Background: a driverless scrubber carries its two disc brushes on a carrier that is lifted for travel and floats when working.

Requirements, in mm from a point midway between the brushes:
- Two 230 mm brushes turn below, at ±117. Their gearmotors stand on top, each with a 50 mm spigot and four M6 threads on a 34 mm radius. Motor and brush weigh 6 kg a side.
- Guide posts stand at ±195, 37 behind, on M8 screws from below. A spring round each presses down with up to 80 N.
- The lift pulls at the centre, through a tab with two M5 screws at ±10, 28 behind.
- Water nozzles with M8 threads go at ±168, 46 ahead.
- A fixed castor bracket, 100 wide, has its rear face 72 ahead; the carrier moves up and down past it.
- Constantly wet with detergent. 200 a year.

Constant wetting rules out painted steel, whose tapped holes and edges would rust, so this is 304 plate, laser cut, tapped and passivated.

The worst load comes with the deck lifted by its middle. Each side then hangs 59 N at 117 mm and 80 N at 195 mm, together 22.5 N m. Over the 171 mm left at the tab's screws, 6 mm plate sees 22 MPa. That thickness also takes the M5 and M8 threads directly.

The outline is a 458 × 224 mm slot shape that stays 3 mm inside the brushes. A notch 124 mm wide at the front clears the castor bracket by 12 mm on each side and 8 mm behind. The motor holes are 50.4 mm, so the spigots centre the motors and the screws only clamp.

CAD program (OpenSCAD, mm):

```openscad
// Deck. The point midway between the brushes lies at (0, -162); the front is toward -y, and the underside is on z = 0.

$fn = 96;

SIDES = [1, -1]; // left, right

NOSE_WIDTH = 100;
NOSE_WEB_Y = -238;
BRUSH_X = 117;
BRUSH_Y = -162;
BRUSH_D = 230;
DECK_T = 6;
BRUSHES = [for (s = SIDES) [s * BRUSH_X, BRUSH_Y]];
MOTOR_BOLTS = [for (a = [45, 135, 225, 315]) 34 * [cos(a), sin(a)]];
POSTS = [[195, -125], [-195, -125]];
NOZZLES = [for (s = SIDES) [s * 168, -208]];
DECK_JACK = [0, BRUSH_Y];
TAB_BOLTS = [[-28, -10], [-28, 10]];
DECK_JACK_TURN = -90;

// Round holes at the given places; whole M sizes are tapped.
module holes(places, d) {
    for (p = places)
        translate(p)
            circle(d = d);
}

module rounded_rectangle(size, r) {
    offset(r = r)
        offset(delta = -r)
            square(size);
}

module plan() {
    difference() {
        hull()
            for (p = BRUSHES)
                translate(p)
                    circle(d = BRUSH_D - 6, $fn = 360);

        translate([-(NOSE_WIDTH + 24) / 2, NOSE_WEB_Y + 12 - 100])
            rounded_rectangle([NOSE_WIDTH + 24, 100], 10);

        holes(BRUSHES, 50.4);
        for (p = BRUSHES)
            translate(p)
                holes(MOTOR_BOLTS, 6.6);
        holes(POSTS, 9);
        holes(NOZZLES, 8);
        translate(DECK_JACK)
            rotate(DECK_JACK_TURN)
                holes(TAB_BOLTS, 5);
    }
}

linear_extrude(height = DECK_T)
    plan();
```
